This part closes the underside of a small steering servo that hangs in a car chassis. Origin: middle of the underside, z up.

- Meets the case above at z = 4.7; outline 40.8 x 20.2 mm, corners R1.8. The case has a lip 0.7 mm thick, 0.75 mm inside its outer face, hanging 0.8 mm below the seam.
- Four 2 mm screws at x = ±18.1, y = ±7.8 clamp it from below. Heads are 4 mm across and 1.45 mm high, and may not stand below z = 0.
- Carries a circuit board 0.8 mm thick and 16.9 mm wide, from x = -0.6 to 17.7, underside at z = 3.1. Its two corners at the +x end are cut away round the screws, beyond x = 15.95 and y = ±5.65, which leaves 0.15 mm to a boss of 2 mm radius. Ribs above hold it down at x = 1.0 and 11.2.
- A motor's end reaches down to z = 1.4 at x = -9.4.
- A rubber grommet in the +x end wall, centred at z = 4.5, needs a notch 5.6 x 2.6 mm shared with the case.
- Dry, dusty, up to 40 °C. 10,000 a year.

A shallow tray with posts and notches, 10,000 times a year, is a job for injection moulding. I use PA6-GF30, which is stiff enough to hold a seam between four corner screws. The side walls have 0.6° of draft.

The floor is 1.1 mm, which leaves 0.3 mm under the motor. The side walls are 1.45 mm, stepped back to a rim of 0.7 mm where the lip enters, with 0.05 mm of play beside it and 0.15 mm above the step's floor.

The corners are cut away 1.5 mm high, so the screw heads end just inside the underside. 1 mm of plastic lies above each cut-out, and a boss carries the clamping force up to the seam.

Four posts hold the board at z = 3.1, right under the ribs that keep it down, so it isn't bent. Two taller stops catch its back edge. The seam's outer edge has a 0.2 mm chamfer, and the underside is bevelled all round.

The model, in build123d:

```python
"""Bottom cover."""

from math import copysign, radians, tan
from build123d import *

CASE_L = 40.8
CASE_W = 20.2
CASE_R = 1.8
LOW_SEAM = 4.7
SEAM_EDGE = 0.2
DRAFT = 0.6
WALL = 1.45
FLOOR = 1.1
LIP_H = 0.8
LIP_ROOM = 0.15
SKIRT = 0.7  # the bottom cover's rim outside the lip
RIB, INSIDE_R = 1.0, 0.4
SCREW_X, SCREW_Y = 18.1, 7.8
SCREW_HOLE = 2.2
CORNER_R, CORNER_RUN = 2.0, 4  # bosses round the case screws, and their run out into the walls
RECESS_R, RECESS_H, BASE_BEVEL_END, BASE_BEVEL_SIDE = 2.5, 1.5, 1.4, 0.6
OUTPUT_X = 11.2
BOARD_X0 = -0.6
BOARD_Z = 3.1
BOARD_T = 0.8
BOARD_PLAY = 0.15
BOARD_TOP = BOARD_Z + BOARD_T
CLAMP_XS = (1.0, OUTPUT_X)
BOARD_POST_Y = 8.0
BOARD_POST_L = 1.6
LEAD_Z = 4.5
GROMMET_H = 3.5
GROMMET_R = 0.5
GROMMET_W = 6.2
GROMMET_NECK_H = 2.9
GROMMET_SQUEEZE = 0.3  # the neck is so much higher than its notch: the covers squeeze the rubber 17% on to the lead
NOTCH_W, NOTCH_H = GROMMET_W - GROMMET_H + GROMMET_NECK_H, GROMMET_NECK_H - GROMMET_SQUEEZE
UP = (Align.CENTER, Align.CENTER, Align.MIN)
SLOPE = tan(radians(DRAFT))
CORNERS = [(sx * SCREW_X, sy * SCREW_Y) for sx in (-1, 1) for sy in (-1, 1)]


def above(z):
    """A sketch plane at height z that extrudes upward."""
    return Plane.XY.offset(z)


def below(z):
    """A sketch plane at height z that extrudes downward."""
    return Plane((0, 0, z), x_dir=(1, 0, 0), z_dir=(0, 0, -1))


def at_height(edges, z):
    return edges.filter_by(lambda e: abs(e.bounding_box().min.Z - z) < 0.001 and abs(e.bounding_box().max.Z - z) < 0.001)


def corner_blocks(r):
    """Four blocks that fill the case's corners, each rounded with radius r about its screw."""
    with BuildSketch(mode=Mode.PRIVATE) as blocks:
        with GridLocations(2 * SCREW_X + CORNER_RUN, 2 * SCREW_Y + CORNER_RUN, 2, 2):
            RectangleRounded(2 * r + CORNER_RUN, 2 * r + CORNER_RUN, r)
    return blocks.sketch


def case_outline(inset=0.0, corner=None):
    """The case's plan, inset all round; with corner, less bosses of that radius round the four screws."""
    with BuildSketch(mode=Mode.PRIVATE) as plan:
        RectangleRounded(CASE_L - 2 * inset, CASE_W - 2 * inset, max(CASE_R - inset, 0.3))
        if corner:
            add(corner_blocks(corner), mode=Mode.SUBTRACT)
    return plan.sketch


def pocket(inset, corner, plane, depth, rounded=False):
    """A drafted room inside the case's walls and corner bosses; rounded: with a radius round its floor."""
    with BuildPart(mode=Mode.PRIVATE) as room:
        with BuildSketch(plane):
            add(case_outline(inset))
        extrude(amount=depth, taper=DRAFT)
        for x, y in CORNERS:
            for along, r in ((0, corner), (depth, corner + depth * SLOPE)):
                with BuildSketch(plane.offset(along)):
                    with Locations((x + copysign(CORNER_RUN / 2, x), y + copysign(CORNER_RUN / 2, y))):
                        RectangleRounded(2 * r + CORNER_RUN, 2 * r + CORNER_RUN, r)
            loft(ruled=True, mode=Mode.SUBTRACT)
        if rounded:
            fillet(at_height(room.edges(), plane.offset(depth).origin.Z), INSIDE_R)
    return room.part


def grommet_notch():
    with BuildPart(mode=Mode.PRIVATE) as notch:
        with BuildSketch(Plane((CASE_L / 2 + 1, 0, LEAD_Z), x_dir=(0, 1, 0), z_dir=(1, 0, 0))):
            RectangleRounded(NOTCH_W, NOTCH_H, GROMMET_R)
        extrude(amount=-3)
    return notch.part


step = RECESS_H + RIB
with BuildPart() as cover:
    with BuildSketch(below(LOW_SEAM)):
        add(case_outline())
    extrude(amount=LOW_SEAM, taper=DRAFT)
    chamfer(at_height(cover.edges(), LOW_SEAM), SEAM_EDGE)  # the groove of the lower seam
    for plane, half, bevel in ((Plane.XZ, CASE_L / 2, BASE_BEVEL_END), (Plane.YZ, CASE_W / 2, BASE_BEVEL_SIDE)):  # bevels round the underside
        edge = half - (LOW_SEAM - RECESS_H) * SLOPE
        with BuildSketch(plane):
            for side in (-1, 1):
                Polygon(*[(side * x, z) for x, z in ((edge - bevel, 0), (half, 0), (edge, RECESS_H))][::side], align=None)
        extrude(amount=CASE_L, both=True, mode=Mode.SUBTRACT)
    with BuildSketch():  # the corners are cut away for the screw heads
        add(corner_blocks(RECESS_R))
    extrude(amount=RECESS_H, mode=Mode.SUBTRACT)
    add(pocket(WALL, CORNER_R, below(LOW_SEAM), LOW_SEAM - step), mode=Mode.SUBTRACT)
    add(pocket(WALL + 0.1, RECESS_R + RIB, below(step), step - FLOOR, rounded=True), mode=Mode.SUBTRACT)
    with BuildSketch(below(LOW_SEAM)):  # rebate for the lip
        add(case_outline(SKIRT, CORNER_R))
    extrude(amount=LIP_H + LIP_ROOM, mode=Mode.SUBTRACT)
    with BuildSketch(above(FLOOR)):  # posts under the board
        with Locations(*[(x, side * BOARD_POST_Y) for x in CLAMP_XS for side in (-1, 1)]):
            Rectangle(RIB, BOARD_POST_L)
    extrude(amount=BOARD_Z - FLOOR)
    with BuildSketch(above(FLOOR)):  # stops at its back edge
        with Locations(*[(BOARD_X0 - BOARD_PLAY - RIB / 2, side * BOARD_POST_Y) for side in (-1, 1)]):
            Rectangle(RIB, BOARD_POST_L)
    extrude(amount=BOARD_TOP - FLOOR - 0.1)
    with Locations(*[(x, y, RECESS_H) for x, y in CORNERS]):
        Cone(SCREW_HOLE / 2, SCREW_HOLE / 2 + 0.04, LOW_SEAM - RECESS_H, align=UP, mode=Mode.SUBTRACT)
    add(grommet_notch(), mode=Mode.SUBTRACT)

result = cover.part
```
